An air cylinder under a fixture plate has to move a clamping jaw that sits above the plate. Design the link between them.

The datum is the middle of the outer face of the cylinder's rod plate; x is outward, y sideways, z up. The rod plate is 41 wide and 16 high, with M3 threads at y = ±16, z = 0. The jaw's underside is at z = 19, and its M3 screws come down at x = 4, y = ±8 and ±20.

The fixture plate lies between z = 8.5 and 18.5. It has a recess from y = -36 to 36, whose end is at x = -12. The jaw travels 10 mm inward from the position described.

The clamp pushes with up to 60 N, and the phone pushes back at about z = 33. One is fitted to each of two tables, so we need 400 a year.

A flat upright plate does the job: 60 mm wide, 35 mm high and 8 mm thick, milled from 6061-T6. It leaves 6 mm to each side of the recess and 2 mm to its end when the jaw is fully in.

Eight millimetres puts the jaw's four M3 threads, 7 mm deep, in the middle of the top edge. It also leaves 4.5 mm under the sunk heads of the two screws into the rod plate.

The phone's reaction tips the plate outward with 60 x 33 = 1,980 N mm. Through the two counterbores the section is 47 x 8 mm, or 501 mm³, so the stress is 4 MPa. The rod plate's lower edge is the pivot, 8 mm below the screws, so each screw pulls 60 x 41 / 8 / 2 = 154 N, which an M3 holds easily.

The model, in CadQuery:

```python
"""Jaw carrier. The origin is in the middle of its outer face's top edge: 8 outward from the rod plate's outer face, and 19 above that face's middle."""

import cadquery as cq

PITCH = {3: 0.5, 4: 0.7, 5: 0.8, 6: 1.0}
CORE = {3: 2.5, 4: 3.3, 5: 4.2, 6: 5.0}
CLEAR = {3: 3.4, 4: 4.5, 5: 5.5, 6: 6.6}
BORE = {3: (6.5, 3.5), 4: (8, 4.5), 5: (10, 5.5)}
FIXTURE_T = 10
JAW_LIFT = 0.5
JAW_SCREWS = (-20, -8, 8, 20)
CARRIER_T = 8
CARRIER_L = 60
CARRIER_H = 35
CARRIER_SCREW = 16
CYLINDER_T = 17


def both(value):
    return (-value, value)


def grid(us, vs):
    return [(u, v) for u in us for v in vs]


def tap(body, points, size, depth):
    """A blind thread, with its core hole three pitches deeper."""
    return body.pushPoints(points).cboreHole(CORE[size], size, depth, depth + 3 * PITCH[size])


def counterbore(body, points, size, depth):
    return body.pushPoints(points).cboreHole(CLEAR[size], *BORE[size], depth)


CARRIER_HOLES = grid(both(CARRIER_SCREW), [-JAW_LIFT - FIXTURE_T - CYLINDER_T / 2])

carrier = cq.Workplane("XY", origin=(-CARRIER_T, 0, -CARRIER_H)).box(
    CARRIER_T, CARRIER_L, CARRIER_H, centered=(False, True, False)
)
carrier = counterbore(carrier.copyWorkplane(cq.Workplane("YZ")), CARRIER_HOLES, 3, CARRIER_T)
carrier = tap(carrier.copyWorkplane(cq.Workplane("XY")), grid([-CARRIER_T / 2], JAW_SCREWS), 3, 7)

result = carrier
```
